In a delivery robot the steel brackets that carry the trays are screwed to aluminium uprights, but a 3 mm ABS cover lies between them. The cover has a 13.5 mm hole at each M5 screw, centred on the upright's slot, which is 6.2 mm wide at its mouth; the bracket's own hole is 5.5 mm. Design what fills that hole, so that the full clamping force of 3 kN passes from bracket to upright and lasts for years, with each screw carrying up to 60 N of tray and load sideways. Yearly need: 2,400.

ABS creeps under a screw's full force, and the bracket would then slip. A metal ring in the hole carries the force past it. It is turned from 12.7 mm bar in 6061-T6 at its stock diameter: drilled 5.5 mm, parted off to length and tumbled to take off the burrs.

It is 3.2 mm long, within 0.05 mm either way, because the cover's nominal thickness would be too short. ABS sheet of 3 mm can come 5% thicker, at 3.15 mm; with a ring of 3 mm the bracket would then clamp the plastic, which creeps, and the screw would lose its force. At 3.15 mm or more, bracket, ring and upright close up on any such sheet. The thinnest sheet, of 2.85 mm, then has at most 0.4 mm of play under the bracket. In the 13.5 mm hole the ring has 0.4 mm all round, enough for the cover's holes to be a little out of place.

The slot takes away part of the bearing face. Of the ring's 103 mm² only about 51 mm² lie on the upright, so 3 kN presses with 59 MPa, well within what either aluminium bears. At a friction of 0.15 the joint holds 450 N against the 60 N it needs.

The model, in CadQuery:

```python
"""Shelf sleeve."""

import cadquery as cq

WALL = 3  # ABS shells as formed, and ABS sheet
CLEAR = {3: 3.4, 4: 4.5, 5: 5.5, 6: 6.6, 8: 9, 10: 11}  # clearance holes
SLEEVE_D = 12.7
SLEEVE_L = WALL + 0.2  # within 0.05 either way, so never shorter than the thickest sheet, 3.15

result = cq.Workplane("XY").circle(SLEEVE_D / 2).circle(CLEAR[5] / 2).extrude(SLEEVE_L)
```
